Nine cables and hoses rise through the middle of a robot's main gearbox, and a tube has to keep them apart from the oil and the gears. It turns with the column. Heights are measured down from the top face of the column's floor.

- Column floor: bore of 84 mm, 29 mm deep; the joint must be oil-tight. The tube goes in from above.
- Lip seal, fixed: 80 × 100 × 7 mm, from 222 to 229 mm down.
- Between them a gear and a sleeve with 90 mm bores spin round the tube at up to 640 rpm.
- The bundle is 70 mm across. A rubber insert, 75 mm in diameter and 20 mm long, is squeezed into the tube's top to clamp it.
- The column turns at up to 85°/s, so the cables twist and move at the lower end.

Needed: 2,000 a year.

The seal sets the outside at 80 mm and the bundle sets the inside. A 74 mm bore leaves 2 mm round the cables and squeezes the insert by 1 mm. That makes a 3 mm wall, with 5 mm left to the spinning bores.

I turn it from S235 tube and blacken it. The seal rubs at only 14 rpm, so the track needs no hardening. It is plunge-ground to Ra 0.2 to 0.8 µm, though, since the fine spiral that turning leaves would carry oil past the lip.

The 30 mm under its collar are stepped up to 84.09 mm for a press fit in the column. Because the track is 4 mm smaller, it passes through that bore without being scratched. The collar, 89 mm across and 6 mm high, stops the tube on the floor's top face and sets its height.

The lower end reaches 13 mm past the seal. Its outside is tapered to open the seal's lip, but only to 78 mm, and an 80 mm seal wants 75.5 mm or less, or its lip can fold. So a tapered plug in the tube's mouth carries the slope on down to 75 mm while the seal is slid on.

A plain end would leave a sharp 90° edge where the cables twist and rub, and it could wear through to a live core. Widening the bore to 76 mm over the last 6 mm would still leave about 100°. So a 1.5 mm radius leads from the 74 mm bore to the end face. A 2 mm one would use up the whole face, and this leaves 0.5 mm of it flat for the plug to rest on.

The model, in FreeCAD:

```python
"""Cable tube. Heights go up from its lower end, which lies 242 mm below the top face of the column's floor."""

import math
import FreeCAD as App
import Part
from FreeCAD import Vector

VERY_TIGHT = 0.09
A1_SEAL = (80, 100, 7)
TUBE_D = 84
TUBE_BORE = 74
TUBE_COLLAR = (89, 6)
TUBE_MOUTH = 1.5  # radius at the lower end, where the cables rub; it leaves 0.5 of flat for the seal's fitting plug
TUBE_Z = 148
A1_MOTOR_Z = 390


TUBE_LENGTH = A1_MOTOR_Z - TUBE_Z
TUBE_PROFILE = [(TUBE_BORE / 2 + TUBE_MOUTH, 0), (A1_SEAL[0] / 2 - 1, 0), (A1_SEAL[0] / 2, 3), (A1_SEAL[0] / 2, TUBE_LENGTH - 34), (TUBE_D / 2 + VERY_TIGHT / 2, TUBE_LENGTH - 30), (TUBE_D / 2 + VERY_TIGHT / 2, TUBE_LENGTH),
                (TUBE_COLLAR[0] / 2, TUBE_LENGTH), (TUBE_COLLAR[0] / 2, TUBE_LENGTH + TUBE_COLLAR[1] - 1), (TUBE_COLLAR[0] / 2 - 1, TUBE_LENGTH + TUBE_COLLAR[1]), (TUBE_BORE / 2, TUBE_LENGTH + TUBE_COLLAR[1]),
                (TUBE_BORE / 2, TUBE_MOUTH)]

points = [Vector(r, 0, z) for r, z in TUBE_PROFILE]
inset = TUBE_MOUTH * (1 - math.sqrt(0.5))
mouth = Part.Arc(points[-1], Vector(TUBE_BORE / 2 + inset, 0, inset), points[0])
profile = Part.Wire(Part.makePolygon(points).Edges + [mouth.toShape()])

result = Part.Face(profile).revolve(Vector(0, 0, 0), Vector(0, 0, 1), 360)
Part.show(result)
```
